Top half of the body of a 34 g camera quadcopter; 200,000 a year. Datum: body centre on the seam, z up, nose to −y, arms on the diagonals.

- Lower shell: waist 21.4 mm from centre; round pods 15.3 mm across, centred 48.1 mm out. A springy loop at each pod's tip has a bar with its underside at z 1.6, 0.15 mm off the pod.
- Four 1.2 × 4 mm thread-forming screws come from below, 22.4 mm out, heads seated at z 1.8. Locating bores there are 2.6 mm wide, floor at z 2.5.
- Motors: 7 mm cans 46.7 mm out, front face z 10.9, lifting 0.17 N each. They need air. Propeller hubs begin at z 14.
- Guards: two 1.8 mm pegs a pod, 5.45 mm outboard of the motor axis and 4.5 mm to each side; seat z 6.2, barbs at z 1.75.
- Camera: hold down rubber rings at x ±8.6, y −23.6, at z −4.5.
- Switch: a lever 2 × 1.5 mm passes the −x flank at z 1.2 and sweeps y −3.8 to 0.2.
- Must survive 1 m falls.

The shell must be light, take knocks and locate many neighbours, so it is one polypropylene moulding with mostly 0.7 mm walls. It parts on the flat seam, with 1.5° draft outside.

A nib on each pod stands out 0.55 mm and catches 0.4 mm under the loop's bar. Its lower face slopes, so the shell clicks on when pressed down. Four bosses pilot in the 2.6 mm bores and take in 3.3 mm of each screw. They are cored up to z 8.6, close under the skin, which keeps sink marks off the crown.

Each pod rises into a 12 mm tower that ends at z 13, 1 mm under the hub. Three ribs inside meet the can's front face at z 10.9 and take the lift. Three slots bare the can to the air.

The guard's seat is a shoulder with two bosses 4.2 mm long, so the barbs hook 0.25 mm below their ends. Two fingers reach down to the camera's rings, and a notch passes the switch lever.

The part in CadQuery (millimetres):

```python
"""Upper shell."""

import math
import cadquery as cq

MOTOR_PITCH = 66  # side of the square of rotor axes
MOTOR_R = MOTOR_PITCH / math.sqrt(2)  # along an arm
ARMS = {"rear left": 45, "rear right": 135, "front right": 225, "front left": 315}
WALL = 0.7  # self-coloured PP: ABS fills from 0.9, which adds 4 g to a 34 g aircraft
DRAFT = 0.7
SKIN_DRAFT = 1.5
CROWN = [(0, 12), (10, 11.5), (20, 10), (28, 8), (35, 5.9), (40, 5.2), (44.5, 5.1)]
ROW_STEP = 5  # between rows, from the middle of a flank outward
WAIST = [21.4, 21.9, 23.3, 25.6, 28.5, 32, 35.9, 40.1]  # half width at the seam
UPPER_CREASE = [(9.7, 11.5, 21), (10.5, 11.3, 21), (13, 10.6, 23), (17, 9.4, 25), (21.8, 7.5, 28), (26.9, 5.6, 25), (31.9, 5.1, 21), (36.9, 5.1, 21)]
FLANK_FULLNESS = 0.55
NECK_BLEND = 3.5
POD_R = 7.65
POD_OFFSET = 1.4
TOWER_R, TOWER_TOP, TOWER_ROOF = 6, 13, 12.15
SHOULDER_Z, SHOULDER_ANGLE = 6.2, 51.5  # the guard's seat
STEP_Z, STEP_ANGLE = 8, 112
SLOT_W, SLOT_R, SLOT_SILL, SLOT_COUNT, SLOT_ROUND = 2.7, 3.1, 8.4, 3, 0.6
DIMPLE_D, DIMPLE_PIP_D, DIMPLE_X = 1.6, 0.7, -4.4
GUARD_PEG_D, GUARD_PEGS = 1.8, [(5.45, 4.5), (5.45, -4.5)]
GUARD_HOLE_L = 4.2
LOOP_BAR = 1.6
NIB_OUT, NIB_TOP = 0.55, LOOP_BAR - 0.15
NIB_ANGLE = 28
NOSE_W = 20.8
NOSE_Y = -27.5
NOSE_BACK = -17
BROW_Z = 3
BROW_WALL = 0.9
PIVOT = (0, -23.6, -6.3)
AXLE_D = 2
RING_CORD, RING_X, RING_SQUEEZE = 1, 8.6, 0.2  # an O-ring 2 x 1 on each axle keeps the tilt by friction
RING_GAP = AXLE_D / 2 + RING_CORD * (1 - RING_SQUEEZE)  # from the pivot up to the end of the finger that squeezes the ring
FINGER = (1.4, 2.2)
PILOT_D = 0.9
BOSS_D = 2.4
WELL_R = 22.4
WELL_TOP = 3.5
SPIGOT = 1
BOSS_CORE_TOP = 8.6
BOARD_T = 0.6
FLIGHT_Z = -1.6
SWITCH_AT = (-16.95, -1.8)
SWITCH_W = 4.4
SWITCH_TRAVEL = 2
LEVER = (2, 1.5, 4)
MOTOR_D = 7
MOTOR_NOSE_D = 2.5
MOTOR_TOP = 10.9


def tan(degrees):
    return math.tan(math.radians(degrees))


def polar(radius, degrees):
    return radius * math.cos(math.radians(degrees)), radius * math.sin(math.radians(degrees))


def copies(shape, places):
    """Copies of a shape at the places on a workplane."""
    return places.eachpoint(lambda place: shape.val().moved(place)).combine()


def on_arms(shape, radius):
    """A copy of a shape on each arm, with x pointing outward."""
    return copies(shape, cq.Workplane("XY").polarArray(radius, ARMS["rear left"], 360, len(ARMS)))


def round_tower(shape, start=0):
    """Copies of a shape turned about a tower's axis, one for each slot."""
    return copies(shape, cq.Workplane("XY").polarArray(0, start, 360, SLOT_COUNT))


def on_pegs(shape):
    """A copy of a shape at each of a guard's pegs."""
    return copies(shape, cq.Workplane("XY").pushPoints(GUARD_PEGS))


def block(length, width, z0, z1, draft=DRAFT):
    """A block of that length and width at z0, which narrows toward z1."""
    less = 2 * abs(z1 - z0) * tan(draft)
    return (
        cq.Workplane("XY", origin=(0, 0, z0))
        .rect(length, width)
        .workplane(offset=z1 - z0)
        .rect(length - less, width - less)
        .loft(ruled=True)
    )


def between(x0, x1, y0, y1, z0, z1, draft=DRAFT):
    """The same block, given by its sides at z0."""
    return block(abs(x1 - x0), abs(y1 - y0), z0, z1, draft).translate(((x0 + x1) / 2, (y0 + y1) / 2, 0))


def post(diameter, z0, z1, draft=DRAFT):
    """A round post of that diameter at z0, which narrows toward z1."""
    return turned([(0, z0), (diameter / 2, z0), (diameter / 2 - abs(z1 - z0) * tan(draft), z1), (0, z1)])


def wedge(angle, z0, z1, reach=30):
    """A sector about +x, of that angle at z0, whose sides lean in toward z1."""
    corners = [(0, 0), polar(reach, -angle / 2), polar(reach, angle / 2)]
    sections = []
    for z in (z0, z1):
        shift = abs(z - z0) * tan(SKIN_DRAFT) / math.sin(math.radians(angle / 2))
        sections.append(cq.Wire.makePolygon([cq.Vector(x + shift, y, z) for x, y in corners], close=True))
    return cq.Workplane(obj=cq.Solid.makeLoft(sections, True))


def turned(corners, angle=360):
    """A profile (radius, z) turned about z, evenly to both sides of +x."""
    part = cq.Workplane("XZ").polyline(corners).close().revolve(angle, (0, 0, 0), (0, 1, 0))
    return part.rotate((0, 0, 0), (0, 0, 1), -angle / 2) if angle < 360 else part


def pilot_hole(mouth, depth):
    """Cored pilot hole for a thread-forming screw, with its lead-in."""
    r, taper = PILOT_D / 2, tan(DRAFT)
    return turned([(0, mouth), (r + 0.15, mouth), (r + 2 * taper, mouth + 0.3), (r - (depth - 2) * taper, mouth + depth), (0, mouth + depth)])


def flank_line(y, half, crease, high, slope):
    """Points of one flank's section, from just under the seam to beyond the crease."""
    run, full = half - crease, FLANK_FULLNESS
    curve = cq.Edge.makeBezier([
        cq.Vector(half, y, 0),
        cq.Vector(half - full * high * tan(SKIN_DRAFT), y, full * high),
        cq.Vector(crease + full * run, y, high - full * run * tan(slope)),
        cq.Vector(crease, y, high),
    ])
    points, gap = [curve.positionAt(k / 7) for k in range(8)], curve.Length() / 7
    return [points[0] - curve.tangentAt(0) * gap, *points, *(points[-1] + curve.tangentAt(1) * (gap * k) for k in (1, 2))]


def flanks(creases, wall):
    """The solid between two opposite flanks, lofted along y and set in by wall."""
    lines = [flank_line(k * ROW_STEP, WAIST[abs(k)], *creases[abs(k)]) for k in range(1 - len(WAIST), len(WAIST))]
    sections = []
    for i, line in enumerate(lines):
        left = []
        for j, point in enumerate(line):
            up = line[min(j + 1, len(line) - 1)] - line[max(j - 1, 0)]
            along = lines[min(i + 1, len(lines) - 1)][j] - lines[max(i - 1, 0)][j]
            normal = up.cross(along).normalized()
            inward = cq.Vector(normal.x, 0, normal.z)
            left.append(point + inward * (wall / inward.dot(inward)))
        right = [cq.Vector(-p.x, p.y, p.z) for p in left]
        roof = [left[-1], cq.Vector(left[-1].x, left[-1].y, 30), cq.Vector(right[-1].x, right[-1].y, 30), right[-1]]
        sides = [cq.Edge.makeSpline(side, parameters=list(range(len(side)))) for side in (left, right)]
        sections.append(cq.Wire.assembleEdges([*sides, *(cq.Edge.makeLine(a, b) for a, b in zip(roof, roof[1:])), cq.Edge.makeLine(left[0], right[0])]))
    return cq.Workplane(obj=cq.Solid.makeLoft(sections))


def half_body(profile, creases, wall=0):
    """The four-armed body on one side of the seam, or with wall the room in it."""
    level = [cq.Vector(1, 0, 0), cq.Vector(1, 0, 0)]
    curve = cq.Edge.makeSpline([cq.Vector(*p) for p in profile], tangents=level)
    points = []
    for k in range(17):
        point, along = curve.positionAt(k / 16), curve.tangentAt(k / 16)
        points.append((point.x + along.y * wall, point.y - along.x * wall))
    hull = flanks(creases, wall)
    return (
        cq.Workplane("XZ")
        .spline(points, tangents=level)
        .lineTo(points[-1][0], -wall / 2)
        .lineTo(0, -wall / 2)
        .close()
        .revolve(360, (0, 0, 0), (0, 1, 0))
        .intersect(hull)
        .intersect(hull.rotate((0, 0, 0), (0, 0, 1), 90))
    )


def is_neck(edge):
    """Whether an edge lies where an arm runs into its pod."""
    center = edge.Center()
    return center.z > 0.5 and MOTOR_R - POD_R < math.hypot(center.x, center.y) < MOTOR_R


def with_pods(profile, creases, wall=0):
    """The body with a pod blended into the end of each arm, or with wall the room in it."""
    foot = POD_R - wall
    pod = (
        turned([(0, -wall / 2), (foot, -wall / 2), (foot - TOWER_TOP * tan(SKIN_DRAFT), TOWER_TOP), (0, TOWER_TOP)])
        .edges("%CIRCLE and >Z")
        .fillet(0.4)
    )
    return (
        half_body(profile, creases, wall)
        .union(on_arms(pod, MOTOR_R + POD_OFFSET))
        .edges()
        .filter(is_neck)
        .fillet(NECK_BLEND + wall)
    )


def on_pod_wall(corners, angle):
    """A profile (out from a pod's wall, z) run round its tip."""
    return turned([(POD_R + out, z) for out, z in corners], angle)


def latch_nib():
    return on_pod_wall([(-0.45, 0.2), (-0.1, 0.2), (NIB_OUT, NIB_TOP - 0.3), (NIB_OUT, NIB_TOP), (-0.45, NIB_TOP)], NIB_ANGLE)


def tower_slots():
    slot = (
        between(SLOT_R - 0.1, POD_R + 1, -SLOT_W / 2 - 0.1, SLOT_W / 2 + 0.1, TOWER_TOP + 1, SLOT_SILL, 1.5)
        .edges("|X and <Z")
        .fillet(SLOT_ROUND)
    )
    return on_arms(round_tower(slot), MOTOR_R)


def switch_notch():
    half, top = (LEVER[0] + SWITCH_TRAVEL + 1) / 2, FLIGHT_Z + BOARD_T + (SWITCH_W + LEVER[1] + 1) / 2
    return between(-WAIST[0] - 2, -WAIST[0] + 2, SWITCH_AT[1] - half, SWITCH_AT[1] + half, -0.5, top)


def brow(wall=0):
    """The hood over the camera, or the room in it."""

    def is_side(edge):
        center = edge.Center()
        return abs(center.x) > NOSE_W / 2 - 1 - wall and center.z > 0.2 and center.y < NOSE_BACK - 2

    return (
        between(wall - NOSE_W / 2, NOSE_W / 2 - wall, NOSE_Y + wall, NOSE_BACK - wall, -wall / 2, BROW_Z - wall, SKIN_DRAFT)
        .faces(">Z")
        .edges("<Y")
        .fillet(2.4 - wall)
        .edges()
        .filter(is_side)
        .fillet(1.1 - wall)
    )


def pod_ceiling():
    """What closes an upper pod round its tower: the step, and the guard's seat with its end walls."""
    step = post(2 * POD_R + 2, STEP_Z - WALL - 0.05, TOWER_TOP + 1).translate((POD_OFFSET, 0, 0))
    seat = wedge(2 * SHOULDER_ANGLE, STEP_Z, SHOULDER_Z - WALL, 2 * POD_R + 3).translate((-WALL - 0.4, 0, 0))
    return step.union(seat)


def tower_room():
    """The hollow of one tower, with the ribs that centre and stop the motor."""
    tower_r, half, seat = TOWER_R - WALL, SLOT_W / 2 + WALL + 0.1, MOTOR_D / 2 + 0.06
    return (
        post(2 * tower_r + 0.2, 1, TOWER_ROOF, SKIN_DRAFT)
        .cut(round_tower(between(MOTOR_D / 2 - 0.8, tower_r + 0.3, -half, half, TOWER_ROOF + 0.3, SLOT_SILL + 0.3)))
        .union(turned([(0, SLOT_SILL), (seat + 0.6, SLOT_SILL), (seat + 0.03, SLOT_SILL + 1), (seat, TOWER_ROOF), (0, TOWER_ROOF)]))
        .cut(round_tower(between(MOTOR_D / 2 - 1.3, tower_r + 0.2, -0.38, 0.38, TOWER_ROOF + 0.3, MOTOR_TOP), 180 / SLOT_COUNT))
    )


def tower_steps():
    """What is taken off a pod to leave its tower, and under that the guard's seat."""
    step_r, top_r = (TOWER_R - (z - SHOULDER_Z) * tan(SKIN_DRAFT) for z in (STEP_Z, TOWER_TOP))
    far = POD_R + 4
    return (
        wedge(2 * SHOULDER_ANGLE, STEP_Z, SHOULDER_Z)
        .intersect(turned([(TOWER_R, SHOULDER_Z), (far, SHOULDER_Z), (far, STEP_Z), (step_r, STEP_Z)], 180))
        .union(turned([(step_r, STEP_Z), (far, STEP_Z), (far, TOWER_TOP + 1), (top_r - 1.35, TOWER_TOP + 1), (top_r, TOWER_TOP - 0.35)], 2 * STEP_ANGLE))
    )


def tower_holes():
    """The holes for the guards' pegs and the motors' noses, and each tower's ring-shaped dimple."""
    r, bottom = GUARD_PEG_D / 2, SHOULDER_Z - GUARD_HOLE_L
    pegs = on_pegs(turned([(0, bottom), (r, bottom), (r + 0.045, SHOULDER_Z - 0.3), (r + 0.15, SHOULDER_Z), (0, SHOULDER_Z)]))
    nose = cq.Workplane("XY", origin=(0, 0, TOWER_ROOF)).circle(MOTOR_NOSE_D / 2 + 0.25).extrude(TOWER_TOP - TOWER_ROOF)
    dimple = cq.Workplane("XY", origin=(DIMPLE_X, 0, TOWER_TOP - 0.15)).circle(DIMPLE_D / 2).circle(DIMPLE_PIP_D / 2).extrude(1)
    return on_arms(pegs.union(nose).union(dimple), MOTOR_R)


def upper_posts():
    """Screw bosses whose ends pilot in the lower shell's wells, and the fingers that press on the camera's friction rings."""
    r, end, top = BOSS_D / 2, WELL_TOP - SPIGOT, CROWN[0][1]
    posts = on_arms(turned([(0, end), (r - 0.2, end), (r - 0.03, end + 0.3), (r + (top - WELL_TOP - 2) * tan(DRAFT), top), (0, top)]), WELL_R)
    for side in (1, -1):
        finger = block(*FINGER, BROW_Z, PIVOT[2] + RING_GAP)
        web = block(*FINGER, BROW_Z, 0).translate((side * FINGER[0] / 2, 0, 0))  # joins it to the brow's side
        posts = posts.union(finger.union(web).translate((side * RING_X, PIVOT[1], 0)))
    return posts


def make_upper_shell():
    posts = upper_posts()
    peg_bosses = on_pegs(post(GUARD_PEG_D + 2 * WALL + 0.1, SHOULDER_Z, SHOULDER_Z - GUARD_HOLE_L))  # bosses for the guard's pegs
    room = (
        with_pods(CROWN, UPPER_CREASE, WALL)
        .cut(on_arms(pod_ceiling(), MOTOR_R))
        .union(on_arms(tower_room(), MOTOR_R))
        .cut(on_arms(peg_bosses, MOTOR_R))
        .union(brow(BROW_WALL))
        .cut(posts)
    )
    fingers = posts.intersect(cq.Workplane("XY", origin=(0, 0, -5)).box(60, 60, 10))  # what stands out under the seam
    return (
        with_pods(CROWN, UPPER_CREASE)
        .cut(on_arms(tower_steps(), MOTOR_R))
        .union(brow())
        .union(on_arms(latch_nib(), MOTOR_R + POD_OFFSET))
        .cut(room)
        .cut(tower_slots())
        .cut(tower_holes())
        .cut(switch_notch())
        .cut(on_arms(pilot_hole(WELL_TOP - SPIGOT, BOSS_CORE_TOP - WELL_TOP + SPIGOT), WELL_R))
        .union(fingers)
    )


result = make_upper_shell()
```
